The front of a robot's left shin needs a cover over its drives and cables. From the knee axis, x outward and z up, a rear shell meets it in the upright plane through the knee and ankle axes and offers 2.9 mm thread-forming screws from behind, standing out 6.5 mm, at (−40, −59), (39, −118), (0, −235) and (0, −320). Drive housings of 68 mm diameter lie inside across the leg, centred 4 mm ahead of that plane at z = −100 and 8 mm ahead at −165, with a cable up to 44 mm ahead near z = −78. A separate knee cap sits in the top, about 84 mm wide at the axis and reaching down to z = −58; the ankle axis is at z = −385, where the foot tips 30° up and 45° down and, when level, rolls 20° either way; the controller narrows the roll toward both ends of the tipping. It bears no load but knocks, indoors, and 20 are made a year.

This is a skin only, so weight counts: every gram here swings with the leg. I print it in PA12 with a 2 mm wall and paint it.

The calf's shape follows what is inside. It is fullest beside the two drives and slims toward the ankle. Four posts of 9 mm meet those of the rear shell, with 2.3 mm pilot holes, so the screws stay out of sight. Between the posts the edge stops 0.6 mm short and shows an even seam.

At the top a scoop makes room for the knee cap. A rim, 5 mm wide and 1.2 mm proud, frames it. Where the scoop would meet the curved skin in a feather edge, it is cut back to a land of about 1 mm that prints cleanly.

At the bottom an arch, higher in front than at the seam, lets the instep rise as the foot tips up. At the seam the edge ends 3 mm above the ankle axis, which clears the roll of the level foot: its rim there, 43 mm out and 15 mm below the axis, rises to 43 × sin 20° − 15 × cos 20° = 0.6 mm above it.

The model, in build123d:

```python
"""Left shin shell front.

The origin is on the floor in the robot's middle; x runs to its left, y to the rear and z up.
The brief's datum on the knee axis is KNEE, at x = 104, y = 0, z = 470.
"""

import math
from functools import cache
from build123d import *

KNEE = Vector(104, 0, 470)
ANKLE = Vector(104, 0, 85)
KNEE_BEND = 130
WALL, SHIN_WALL, SEAM = 2.5, 2, 0.6
POST_D, POST_FLOOR, POST_WELL = 9, 3, 6.4  # screw posts inside the covers
POST_PILOT, POST_GRIP = 2.3, 9  # hole for a thread-forming screw 2.9
SHIN_ROWS = [(88, 66, 144, -44, 54, 2.6, 8), (117, 70, 140, -40, 55, 2.7, 16), (150, 73, 137, -37, 56, 2.9, 26), (180, 70, 139.5, -38, 58, 3, 28), (210, 66.5, 143.5, -42, 60, 3, 26),
             (240, 63.5, 148, -47, 63, 2.9, 22), (297, 54, 158, -54, 67, 3, 17), (330, 49, 159, -55, 68, 2.9, 15), (360, 47, 160, -55, 67, 2.9, 14),
             (417, 50, 155, -56, 60, 2.7, 6), (447, 51, 152, -55, 56, 2.8), (467, 53, 150, -52, 52, 2.8)]
SHIN_SCOOP = [(53, 475), (58, 440, 50), (78, 409, 26), (122, 409, 26), (143, 440, 50), (149, 475)]
SCOOP_RIM_TOP = 465
SHIN_BACK_SCOOP = [(72, 475), (72, 408, 10), (146, 400, 4), (146, 475)]
SHIN_ARCH = [(-60, 118), (-19, 109, 30), (2, 80, 10), (24, 106, 20), (70, 139), (70, 70), (-60, 70)]
SCOOP_LAND = [(-45, 436), (-39, 441, 15), (-31, 458, 30), (-24, SCOOP_RIM_TOP), (-14, SCOOP_RIM_TOP), (-14, 470), (-45, 470)]
OUTER_SCOOP_LAND = -3  # on the leg's outer side it lies further forward
CLEARANCE = {2: 2.4, 2.5: 2.9, 3: 3.4, 4: 4.5, 5: 5.5, 6: 6.6}  # ISO 273 medium
THIGH_RELIEF = 26.5  # the back of the thigh takes this much of the angle that the bent knee leaves
SHIN_POSTS, SHIN_TIES = [(0, -133, 33), (0, -262, 8)], [(64, 411), (143, 352), (104, 235), (104, 150)]
ADD, CUT, KEEP = Mode.ADD, Mode.SUBTRACT, Mode.INTERSECT
TOP, SIDE = Plane.XY, Plane.YZ  # sketches in x, y along z; in y, z along x
FRONT = Plane.XZ  # sketches in x, z; features on it are given from y to y
FAR = 200
CENTRE = ((0, 0),)


def polar(radius, angle):
    return radius * math.cos(math.radians(angle)), radius * math.sin(math.radians(angle))


def rectangle(u0, u1, v0, v1, radius=0):
    return [(u0, v0, radius), (u1, v0, radius), (u1, v1, radius), (u0, v1, radius)]


def facing(origin, z_dir, x_dir=None):
    return Plane(origin=origin, z_dir=z_dir, x_dir=x_dir or ((0, 0, 1) if z_dir[0] else (1, 0, 0)))


def outline(plane, corners, grow=0):
    """A sketch through corners (u, v) or (u, v, radius)."""
    turn = sum(a[0] * b[1] - a[1] * b[0] for a, b in zip(corners, [*corners[1:], corners[0]]))
    with BuildSketch(plane) as sketch:
        Polygon(*[c[:2] for c in (corners if turn > 0 else corners[::-1])], align=None)
        for u, v, radius in (c for c in corners if len(c) > 2 and c[2]):
            fillet(sketch.vertices().sort_by_distance((u, v, 0))[0], radius)
        if grow:
            offset(amount=grow, kind=Kind.INTERSECTION)
    return sketch.sketch


def start_of(plane, a, b):
    return plane.offset(-max(a, b) if plane is FRONT else min(a, b))


def prism(plane, corners, a, b, mode=ADD, grow=0):
    """Extrudes an outline from a to b."""
    return extrude(outline(start_of(plane, a, b), corners, grow), abs(b - a), dir=plane.z_dir, mode=mode)


def rounds(plane, diameter, a, b, at=CENTRE, mode=ADD):
    """Extrudes circles from a to b."""
    with BuildSketch(start_of(plane, a, b)) as sketch:
        with Locations(*[tuple(p[:2]) for p in at]):
            Circle(diameter / 2)
    return extrude(sketch.sketch, abs(b - a), dir=plane.z_dir, mode=mode)


def chamfered(profile):
    """The points (radius, z) of a half section with corners (diameter, z) or (diameter, z, chamfer)."""
    corners, points = [Vector(p[0] / 2, p[1]) for p in profile], []
    for k, (corner, given) in enumerate(zip(corners, profile)):
        beside = (corners[k - 1], corners[(k + 1) % len(corners)])
        points += [corner + (other - corner).normalized() * given[2] for other in beside] if len(given) > 2 else [corner]
    return [(p.X, p.Y) for p in points]


def turned(profile, plane=TOP, mode=ADD):
    """Revolves a half section about the plane's normal."""
    section = Plane(origin=plane.origin, x_dir=plane.x_dir, z_dir=-plane.y_dir)
    return revolve(outline(section, chamfered(profile)), Axis(plane.origin, plane.z_dir), mode=mode)


def oval(plane, level, u0, u1, v0, v1, fullness, widest):
    """A closed superellipse on the plane, raised to level."""
    points = []
    for k in range(20):
        c, s = polar(1, 81 + 18 * k)
        reach = (abs(c) ** fullness + abs(s) ** fullness) ** (-1 / fullness)
        v = widest + reach * s * (v1 - widest if s > 0 else widest - v0)
        points.append(plane.from_local_coords(((u0 + u1 + reach * c * (u1 - u0)) / 2, v, level)))
    return Wire([Edge.make_spline(points, periodic=True, parameters=list(range(21)))])


def evenly(rows):
    """Rows at even steps, on curves that pass through the given ones and never overshoot them."""
    steps = [math.hypot(b[0] - a[0], max(abs(v - u) for u, v in zip(a[1:5], b[1:5]))) for a, b in zip(rows, rows[1:])]
    rates = [[(v - u) / h for u, v in zip(a, b)] for a, b, h in zip(rows, rows[1:], steps)]
    slopes = [rates[0], *([2 * p * q / (p + q) if p * q > 0 else 0 for p, q in zip(a, b)] for a, b in zip(rates, rates[1:])), rates[-1]]
    out, count = [], round(1.7 * len(rows))
    for i in range(count):
        s, k = i * sum(steps) / (count - 1), 0
        while k < len(steps) - 1 and s > steps[k]:
            s, k = s - steps[k], k + 1
        t, h = s / steps[k], steps[k]
        weights = ((1 + 2 * t) * (1 - t) ** 2, t * t * (3 - 2 * t), t * (1 - t) ** 2 * h, t * t * (t - 1) * h)
        out.append([sum(w * v for w, v in zip(weights, column)) for column in zip(rows[k], rows[k + 1], slopes[k], slopes[k + 1])])
    return out


def sculpted(rows, inset=0, plane=TOP, shut=(False, False)):
    """A loft through rows. With inset it is the room inside, which runs past the open ends and stops short of the shut ones."""
    rows = evenly([(*r[:6], r[6] if len(r) > 6 else (r[3] + r[4]) / 2) for r in rows])
    if inset:
        inner = []
        for k, row in enumerate(rows):
            a, b = rows[max(k - 1, 0)], rows[min(k + 1, len(rows) - 1)]
            sides = [row[i] + inset * math.hypot(1, (b[i] - a[i]) / (b[0] - a[0])) * (1 if i % 2 else -1) for i in range(1, 5)]
            if not (shut[0] and row[0] < rows[0][0] + inset or shut[1] and row[0] > rows[-1][0] - inset):
                inner.append([row[0] - 0.3 * (k == 0) + 0.3 * (k == len(rows) - 1), *sides, *row[5:]])
        rows = inner
    return Solid.make_loft([oval(plane, *row) for row in rows])


def leave_posts(ties=(), rear=(), front=()):
    """Takes screw posts out of a cover's room: ties join two halves; rear and front posts (x, z, y) stand on the frame at y."""
    posts = [rounds(FRONT, POST_D, -FAR, FAR, [p], Mode.PRIVATE) for p in ties]
    posts += [rounds(FRONT, POST_D, p[2], FAR, [p], Mode.PRIVATE) for p in rear]
    posts += [rounds(FRONT, POST_D, p[2], -FAR, [p], Mode.PRIVATE) for p in front]
    add(posts, mode=CUT)


def drill_posts(ties=(), rear=(), front=(), split=0):
    """Screw wells from behind, and pilot holes in the front posts."""
    well = [(CLEARANCE[3], POST_FLOOR), (POST_WELL, POST_FLOOR), (POST_WELL, FAR), (0, FAR)]
    pilot = [(0, -POST_GRIP), (POST_PILOT, -POST_GRIP), (POST_PILOT, 0)]
    kinds = [([(*p, split) for p in ties], [*pilot, (CLEARANCE[3], 0), *well]), (rear, [(0, 0), (CLEARANCE[3], 0), *well]), (front, [*pilot, (0, 0)])]
    add([turned(profile, facing((x, y, z), (0, 1, 0)), Mode.PRIVATE) for spots, profile in kinds for x, z, y in spots], mode=CUT)


def largest(part):
    return Part([max(part.solids(), key=lambda solid: solid.bounding_box(optimal=False).diagonal)])


def half(shell, side, ties, split=0):
    """The front (-1) or rear (1) half of a shell. The halves meet on their posts and show a seam."""
    with BuildPart() as keep:
        prism(FRONT, rectangle(-400, 400, -700, 1700), split - SEAM * (side < 0), side * FAR)
        if side < 0 and ties:
            rounds(FRONT, POST_D - 2, split - SEAM, split, ties)
    with BuildPart() as part:
        add(shell)
        add(keep.part, mode=KEEP)
    return largest(part.part)


def knee_hollow(angle, way, margin):
    """Flattens the back of the thigh (way 1) or the calf (-1), so that the knee can fold. It ends in the seam, so that all of its wall belongs to the rear half."""
    shift, seam = margin / math.cos(math.radians(angle)), -SEAM / 2
    near, far = (shift + seam) / math.tan(math.radians(angle)), polar(400, 90 - angle)
    prism(SIDE, [(seam, KNEE.Z), (seam, KNEE.Z + way * near), (far[0] - shift, KNEE.Z + way * far[1]), (FAR, KNEE.Z)], 0, 2 * FAR, CUT)


def from_knee(posts):
    return [(KNEE.X + x, KNEE.Z + z, y) for x, z, y in posts]


@cache
def shin_shell():
    posts, angle = dict(ties=SHIN_TIES, rear=from_knee(SHIN_POSTS)), 180 - KNEE_BEND - THIGH_RELIEF
    with BuildPart() as room:
        add(sculpted(SHIN_ROWS, SHIN_WALL))
        knee_hollow(angle, -1, 0.5 + WALL)
        for way in (1, -1):  # webs beside the ankle, which lie wholly in the rear half
            prism(FRONT, [(ANKLE.X + way * x, z) for x, z in ((21, 94), (45, 90), (45, 120), (25, 120))], 0.5, 2.5, CUT)
        leave_posts(**posts)
    with BuildPart() as rim:  # the raised edge round the knee cap
        prism(FRONT, SHIN_SCOOP, -FAR, -16, grow=5)
        add(sculpted(SHIN_ROWS, -1.2), mode=KEEP)
        prism(FRONT, rectangle(0, FAR, SCOOP_RIM_TOP, 2 * KNEE.Z), -FAR, 0, CUT)
    with BuildPart() as shell:
        add(sculpted(SHIN_ROWS))
        add(rim.part)
        knee_hollow(angle, -1, 0.5)
        add(room.part, mode=CUT)
        drill_posts(**posts)
        prism(FRONT, SHIN_SCOOP, -FAR, -12, CUT)
        prism(FRONT, SHIN_BACK_SCOOP, -12, FAR, CUT)
        prism(SIDE, SHIN_ARCH, 0, FAR, CUT)
        prism(SIDE, SCOOP_LAND, 0, KNEE.X, CUT)
        prism(SIDE, [(y + OUTER_SCOOP_LAND, *rest) for y, *rest in SCOOP_LAND], KNEE.X, FAR, CUT)
    return shell.part


@cache
def make_shin_shell(side):
    return half(shin_shell(), side, SHIN_TIES)


result = make_shin_shell(-1)
```
